Each corner of a steel waste bin needs a support that carries a swivel caster partly outside the wall.

Take the datum where the floor's underside meets the long wall's outer face, at the floor's end.

- The floor is 3.42 mm thick. The side wall's inner face is at the floor's end and reaches 4.8 mm below the floor.
- A side-wall flange laps the long wall. It stands 2.66 mm proud and ends 25.3 mm from the datum.
- The caster's mounting pad, 130 mm along the wall by 114 mm, is welded beneath. Its centre is 69.8 mm along and 25 mm inward.
- Floor stiffeners begin 152 mm inward.
- A plastic lid hanging behind the bin must come to rest on the support. Hanging plumb, its face is about 67 mm out from the wall.
- Loads: 3,625 N upward when set down, and 3,600 N sideways at the axle, 108 mm below the pad.
- One design must serve all four corners, welded without fitting: 4,000 a year.

One folded plate can reach under the floor, stand out past the wall and return to it as a brace. It is 4.76 mm S355, laser-cut, with a single bend. I estimate 126 MPa at set-down, still to be tested; mild steel's 141 MPa limit would leave little margin.

The plate is 216 mm wide and runs 115 mm under the floor. Its nose stands 59 mm out, then slopes back to the wall at 35°. The flat reaches about 45 mm out, leaving 13 mm beyond the pad for its weld. The rounded nose is also the hanging lid's stop.

The inside radius is 9 mm, because this grade may crack in a tighter bend. The plate is simply pushed inward until the nose touches the wall, so no bent size has to match another. Both ends of the nose's top edge are stepped to clear the flange, which makes the part symmetrical and fit for any corner.

The part in FreeCAD (millimetres):

```python
"""Outrigger. Carries a caster under any corner of the floor; it is pushed on until its folded nose meets the wall.

The origin is midway along the plate, 108 mm along the wall from the brief's datum; Y points inward and Z up.
"""

from math import cos, radians, sin, tan
import FreeCAD as App
import Part
from FreeCAD import Vector

WALL_T, PLATE_T = 2.66, 4.76
PLATE_R = 9  # S355 needs a wide bend
PLATE_HEEL = PLATE_R + PLATE_T
FIT_GAP = 1
LAP = 28
OUTRIGGER_W, OUTRIGGER_OUT, OUTRIGGER_SLOPE = 216, 59, 35
OUTRIGGER_UNDER = 115

mid, angle = PLATE_T / 2, radians(OUTRIGGER_SLOPE)
apex = OUTRIGGER_OUT - PLATE_HEEL + (PLATE_R + mid) / tan(angle / 2)
y = mid * sin(angle)
z = (apex - y) * tan(angle) - mid
bend_y = PLATE_HEEL - OUTRIGGER_OUT  # the bend's centre is at (bend_y, PLATE_R)

x = -OUTRIGGER_W / 2
outer = [
    Vector(x, OUTRIGGER_UNDER, -PLATE_T),
    Vector(x, bend_y, -PLATE_T),
    Vector(x, -OUTRIGGER_OUT, PLATE_R),
    Vector(x, bend_y - PLATE_HEEL * sin(angle), PLATE_R + PLATE_HEEL * cos(angle)),
    Vector(x, -2 * y, z + mid * cos(angle)),
]
inner = [
    Vector(x, 0, z - mid * cos(angle)),
    Vector(x, bend_y - PLATE_R * sin(angle), PLATE_R + PLATE_R * cos(angle)),
    Vector(x, bend_y - PLATE_R, PLATE_R),
    Vector(x, bend_y, 0),
    Vector(x, OUTRIGGER_UNDER, 0),
]
profile = Part.Wire([
    Part.LineSegment(outer[0], outer[1]).toShape(),
    Part.Arc(outer[1], outer[2], outer[3]).toShape(),
    Part.LineSegment(outer[3], outer[4]).toShape(),
    Part.LineSegment(outer[4], inner[0]).toShape(),
    Part.LineSegment(inner[0], inner[1]).toShape(),
    Part.Arc(inner[1], inner[2], inner[3]).toShape(),
    Part.LineSegment(inner[3], inner[4]).toShape(),
    Part.LineSegment(inner[4], outer[0]).toShape(),
])
outrigger = Part.Face(profile).extrude(Vector(OUTRIGGER_W, 0, 0))

# Either end steps round a side wall's lap
step_x, step_y, step_z = LAP + FIT_GAP - WALL_T, WALL_T / cos(angle), PLATE_T
step = Part.makeBox(2 * step_x, 2 * step_y, 2 * step_z, Vector(-step_x, -step_y, -step_z))
step = step.rotated(Vector(0, 0, 0), Vector(1, 0, 0), OUTRIGGER_SLOPE)
steps = [step.translated(Vector(side * OUTRIGGER_W / 2, -y, z)) for side in (-1, 1)]

result = outrigger.cut(steps)
Part.show(result)
```
